Dirty water enters a pool robot through its floor and must rise into a lift-out filter basket. This part leads it there. Datum: the seat on the floor, at the slot's middle; x across, y to the rear, z up, mm.

- Floor slot: 230 × 30. The seat round it is 270 × 47, with two 3.9 holes at x ±125, reached from below.
- Basket: comes down from above over the outlet. Its opening is 174.4 × 31 at its narrowest, at z 153; the outlet should end near z 159.
- A rubber flap lies on the outlet, to keep dirt in when the pump stops. It is 168 × 26.5, with four 4 mm barbed nubs at x ±24 and ±72, y −10, that grip a 3 mm wall.
- Flow: 14.5 m³/h, with leaves and sand.
- Pool water. 30,000 a year.

The duct carries little load, so plain PP serves. It is injection moulded on one core that draws out downward, which suits a passage that narrows upward.

The inside matches the 230 × 30 mm slot at the foot, so no step catches leaves. The outside narrows to 172 × 30 mm at the top, with 2.2 mm walls. The outlet itself is 160 × 18 mm. There the water runs at 0.0040 / 0.00288 = 1.4 m/s, fast enough to carry sand past the flap.

The top wall is 3 mm thick, as the flap's nubs need, with four 4.2 mm holes. The outlet is set 3 mm to the rear to leave room for them.

The top edge is bevelled 1.5 × 3 mm to guide the basket on. A 262 × 42 mm flange sits on the floor, with two bosses for screws from below.

The model, in build123d:

```python
"""Inlet duct, drawn in its place in the robot: the brief's datum lies at (0, -98, 21), and the axes point the same way."""

import math
from build123d import *

DRAFT = 1
FINE_DRAFT = 0.6
PILOT = {2.9: 2.3, 3.5: 2.8, 4.2: 3.3}  # cored holes for thread-forming screws
INLET_W, INLET_L, INLET_Y, INLET_Z, DUCT_TOP, DUCT_MOUTH, DUCT_WALL, DUCT_SCREW_X = 230, 30, -98, 21, 180, (172, 30), 2.2, 125
NUB_D = 4
NUB_GRIP = 3
CHECK_NUBS = (-72, -24, 24, 72)
CHECK_NUB_Y = -108
LEAD_IN = 1.5
CUT = Mode.SUBTRACT


def lean(height, draft=DRAFT):
    return abs(height) * math.tan(math.radians(draft))


class Pad(BasePartObject):
    """A drafted block that stands on z = 0, or hangs from it if its height is negative."""

    def __init__(self, width, length, height, r=0, draft=FINE_DRAFT, mode=Mode.ADD):
        with BuildPart() as pad:
            for z, less in ((0, 0), (height, lean(height, draft))):
                with BuildSketch(Plane.XY.offset(z)):
                    RectangleRounded(width - 2 * less, length - 2 * less, max(r - less, 0.3)) if r else Rectangle(width - 2 * less, length - 2 * less)
            loft(ruled=True)
        super().__init__(pad.part, mode=mode)


class Post(BasePartObject):
    """A drafted round boss or bore that stands on z = 0, or hangs from it if its height is negative."""

    def __init__(self, d, height, draft=FINE_DRAFT, mode=Mode.ADD):
        post = Solid.make_cone(d / 2, d / 2 - lean(height, draft), abs(height)) if draft else Solid.make_cylinder(d / 2, abs(height))
        super().__init__(post if height > 0 else post.rotate(Axis.X, 180), mode=mode)


class Pin(Post):
    """A plain hole, as a core pin leaves it."""

    def __init__(self, d, depth):
        super().__init__(d, depth, 0, CUT)


def duct_body(inset=0.0):
    rows = [(INLET_Z, INLET_W + 2 * DUCT_WALL, INLET_L + 2 * DUCT_WALL), (110, 190, 32), (DUCT_TOP - NUB_GRIP * inset / DUCT_WALL, *DUCT_MOUTH)]
    with BuildPart() as body:
        for z, wide, long in rows:
            with BuildSketch(Plane((0, INLET_Y, z))):
                RectangleRounded(wide - 2 * inset, long - 2 * inset, 8 - inset)
        loft(ruled=True)
    return body.part


with BuildPart() as duct:
    add(duct_body())
    chamfer(duct.edges().group_by(Axis.Z)[-1], LEAD_IN, 2 * LEAD_IN, reference=duct.faces().sort_by(Axis.Z)[-1])
    with Locations((0, INLET_Y, INLET_Z)):
        Pad(INLET_W + 32, INLET_L + 12, 2.6, 6)
        with GridLocations(2 * DUCT_SCREW_X, 0, 2, 1):
            Post(8, 14)
            Pin(PILOT[3.5], 12)
    add(duct_body(DUCT_WALL), mode=CUT)
    with Locations((0, INLET_Y + 3, DUCT_TOP)):
        Pad(DUCT_MOUTH[0] - 12, 18, -NUB_GRIP, 4, 0, CUT)
    with Locations(*[(x, CHECK_NUB_Y, DUCT_TOP) for x in CHECK_NUBS]):
        Pin(NUB_D + 0.2, -NUB_GRIP)

result = duct.part
```
